Between a robot's tool flange and the box-shaped frame of its gripper we need an intermediate piece. It centres the frame and holds it away from the wrist: a hose elbow on the frame's back needs the frame at least 10 mm ahead of the flange.

The flange follows ISO 9409-1-100-6-M8: a Ø63 recess 6 mm deep, six M8 threads on Ø100, and a Ø8 pin on the same circle, midway between two threads. The frame's aluminium wall is 10 mm thick and has a Ø25 centre hole, with holes for the same screws and pin. The M8 screws are 40 mm long and go through both parts.

The flange is rated for 60 kg, 150 mm ahead and 180 mm off its axis. That means up to 138 Nm of tilt and 106 Nm of twist. Weight counts against the payload. We build 1,500 a year.

This is a disc with a pilot on each side, so it is turned from 6061-T6 bar; aluminium spares the payload. At 15 mm thick it gives the hose elbow 5 mm more than it needs. The M8 screws clamp 25 mm in all, which leaves 15 mm of thread in the flange.

The disc is 130 mm across and supports the frame beyond the 100 mm screw circle. Tilt adds 4 × 138 / (6 × 0.1) = 920 N to the most loaded M8, which is little for that size.

The rear pilot is 62.96 mm in diameter and 5 mm long, so it stays 1 mm off the bottom of the recess and the faces meet. The front pilot, 24.96 mm and also 5 mm long, ends inside the frame's wall. Six 9 mm holes pass the screws. One 8 mm hole takes the pin, which sets the tool's angle. A 12 mm hole runs through the centre.

The model, in CadQuery:

```python
"""Adapter."""

import cadquery as cq

PLAY = 0.04  # off a pilot or a slip seat
CLEARANCE = {3: 3.4, 4: 4.5, 5: 5.5, 6: 6.6, 8: 9, 10: 11, 12: 13.5, 16: 17.5, 20: 24}  # ISO 273
FLANGE_BORE = (63, 6)
FLANGE_PIN_D = 8
FLANGE_BOLT_D, FLANGE_BOLT_CIRCLE = 8, 100
ADAPTER_D, ADAPTER_T = 130, 15
ADAPTER_PILOT, ADAPTER_HOLE_D = (25, 5), 12  # in the tool frame


def adapter_sections():
    r, pilot, back = ADAPTER_D / 2, (FLANGE_BORE[0] - PLAY) / 2, 1 - FLANGE_BORE[1]
    nose, front = (ADAPTER_PILOT[0] - PLAY) / 2, ADAPTER_T + ADAPTER_PILOT[1]
    outer = [(pilot - 1, back), (pilot, back + 1), (pilot, 0), (r - 1, 0), (r, 1), (r, ADAPTER_T - 1), (r - 1, ADAPTER_T),
             (nose, ADAPTER_T), (nose, front - 1), (nose - 1, front)]
    return outer, [(ADAPTER_HOLE_D / 2, back), (ADAPTER_HOLE_D / 2, front)]


outer, inner = adapter_sections()
result = (
    cq.Workplane("XZ")
    .polyline(outer + inner[::-1])
    .close()
    .revolve(360, (0, 0, 0), (0, 1, 0))
    .copyWorkplane(cq.Workplane("XY", origin=(0, 0, ADAPTER_T)))
    .polarArray(FLANGE_BOLT_CIRCLE / 2, 0, 360, 6)
    .hole(CLEARANCE[FLANGE_BOLT_D])
    .copyWorkplane(cq.Workplane("XY", origin=(0, 0, ADAPTER_T)))
    .pushPoints([(0, FLANGE_BOLT_CIRCLE / 2)])
    .hole(FLANGE_PIN_D)
)
```
